A stopper's lever swings between two steel ears; design the pin it turns on. Measure from the middle of the fork.

The ears' inner faces are at ±10.3 mm and their outer faces at ±18. Both are reamed 8 mm. The lever runs on two polymer bushes with an 8.04 mm bore, which bear at ±6.5.

When a pallet strikes squarely, the bushes together load the pin with 2,210 N. When it strikes askew, one bush carries 1,630 N, and the ear beside it 1,300 N.

The lever comes off on the conveyor to change the damper beneath, so the pin must come out sideways with hand tools. Coolant drips on it. 3,000 a year.

Bending by a skewed pallet sizes the steel. The ear's 1,300 N acts 7.65 mm from the bush, from middle to middle, and gives 1,300 × 7.65 / 49.3 = 202 MPa in a 7.95 mm pin. C45, at about 340 MPa, is enough without hardening, because the bushes are polymer. It is turned from bar and zinc-plated.

The 7.95 mm diameter slides through the reamed ears and leaves 0.09 mm in the bushes before plating.

A retaining clip at each end holds it, so pulling one clip frees the pin. The grooves are 6 mm across and 0.8 wide for DIN 6799 clips. Their inner flanks are 18.4 mm from the middle, just outside the ears, where the pin carries no bending. The length of 44 mm leaves 2.8 mm of metal beyond each groove. Both ends have 0.5 mm chamfers to find the bushes.

The part in FreeCAD (millimetres):

```python
"""Pivot pin."""

import FreeCAD as App
import Part
from FreeCAD import Vector

RUN = 0.05
LEAD = 0.5
HOLDER_W = 36
PIVOT_D = 8
PIVOT_PIN_L = 44
CLIP_GROOVE_W = 0.8
PIVOT_GROOVE = (6, HOLDER_W / 2 + 0.4)


def ring(inner, outer, z, height):
    base = Vector(0, 0, z)
    return Part.makeCylinder(outer / 2, height, base).cut(
        Part.makeCylinder(inner / 2, height, base)
    )


d = PIVOT_D
length = PIVOT_PIN_L
groove = PIVOT_GROOVE

part = Part.makeCylinder((d - RUN) / 2, length, Vector(0, 0, -length / 2))
part = part.makeChamfer(LEAD, [e for e in part.Edges if isinstance(e.Curve, Part.Circle)])
for z in (groove[1], -groove[1] - CLIP_GROOVE_W):
    part = part.cut(ring(groove[0], d + 1, z, CLIP_GROOVE_W))

result = part
Part.show(result)
```
